Behind a robot's tool flange a gap leads to the force sensor, and coolant mist must stay out of it.

The flange has a 40 mm stub. Round the stub, the fixed body has a flat ledge from 42 mm to 59.6 mm across. The flange's boss, 58 mm across, faces that ledge at a distance of 2 mm. The seal goes between them.

The flange moves only by the sensor's flexing, a few hundredths of a millimetre, but the seal must hardly disturb the reading. It may lean on the flange with some 10 N, and that force must stay steady. One a robot, 5,000 a year.

A lip or an O-ring would press too hard and stick, which the sensor would read as a load. Soft closed-cell foam gives way and still keeps mist out.

The ring is 3 mm high and is squeezed to 2, a third, so it stays in touch when the flange tilts. Its bore is 40 mm, so the stub centres it. The outside is 48 mm, and it bears on the ledge from 42 mm outward. That is an area of π × (24² − 21²) = 424 mm². For 10 N the foam may push back with 10 / 424 = 0.024 MPa, so it must be a soft grade. A wider ring would lean harder and seal no better. It is die cut from 3 mm sheet.

The part in build123d (millimetres):

```python
"""Tool seal."""

from build123d import *

TOOL_STUB_D = 40
TOOL_SEAL = (TOOL_STUB_D, 48, 3)


def outline(points, plane=Plane.XZ):
    """A closed sketch through points; a third number rounds that corner."""
    with BuildSketch(plane) as sketch:
        corners = [p[:2] for p in points]
        area = sum(a[0] * b[1] - b[0] * a[1] for a, b in zip(corners, corners[1:] + corners[:1]))
        Polygon(*corners[::1 if area > 0 else -1], align=None)
        for p in points:
            if len(p) > 2:
                fillet(sketch.vertices().sort_by_distance((p[0], p[1], 0))[0], p[2])
    return sketch.sketch


def ring_section(bore, outside, low, high):
    return outline([(bore / 2, low), (outside / 2, low), (outside / 2, high), (bore / 2, high)])


def make_ring(bore, outside, height):
    with BuildPart() as ring:
        revolve(ring_section(bore, outside, 0, height), Axis.Z)
    return ring.part


result = make_ring(*TOOL_SEAL)
```
